Each leg of a gear puller hangs from the central yoke on two flat links, one on either side. They swing at both ends and carry the leg's whole pull.

Requirements, measured from the inner pivot:
- 10 mm bolts at 0 and 55 mm.
- Pull of up to 41 kN on a pair.
- The link lies flat on a 15 mm wide lug at one end and a 15 mm wide jaw boss at the other. The yoke's flat face ends 12 mm behind the inner pivot.
- The bolt's plain shank runs 22.5 mm from under its head; thread follows.
- An 18 mm spring washer presses on the outside.
- The same piece should fit on both sides.
- It works among oil and damp, with frequent handling.
- 36,000 a year.

A flat link needed 36,000 times is a stamping: pierced and blanked from 4 mm C45 strip, then hardened, zinc plated and baked so that the plating's hydrogen doesn't make it brittle.

The width is 23 mm with full round ends. An end radius of 11.5 mm stays on the yoke's flat, which ends at 12 mm. Beside each 10.2 mm hole that leaves 6.4 mm of metal, 1.6 times the thickness, and the hole is wider than the strip is thick. Both suit piercing.

Half of 41 kN on the net section, 12.8 × 4 mm, is 400 MPa. Bearing is worst in the link next to the nut, where the plain shank covers only 3.5 mm of the 4: 20,500 / 35 = 586 MPa. The hole's edge may settle a little at the first full pull.

With no bends or countersinks, the link fits either side.

The part in FreeCAD (millimetres):

```python
"""Strap. The origin lies in the inner hole."""

import FreeCAD as App
import Part
from FreeCAD import Vector

STRAP_L, STRAP_W, STRAP_T = 55, 23, 4
PIVOT_D = 10.2

r = STRAP_W / 2
outline = Part.Wire([
    Part.LineSegment(Vector(0, -r, 0), Vector(STRAP_L, -r, 0)).toShape(),
    Part.Arc(Vector(STRAP_L, -r, 0), Vector(STRAP_L + r, 0, 0), Vector(STRAP_L, r, 0)).toShape(),
    Part.LineSegment(Vector(STRAP_L, r, 0), Vector(0, r, 0)).toShape(),
    Part.Arc(Vector(0, r, 0), Vector(-r, 0, 0), Vector(0, -r, 0)).toShape(),
])
strap = Part.Face(outline).extrude(Vector(0, 0, STRAP_T))

holes = [Part.makeCylinder(PIVOT_D / 2, STRAP_T, Vector(x, 0, 0)) for x in (0, STRAP_L)]

result = strap.cut(holes)
Part.show(result)
```
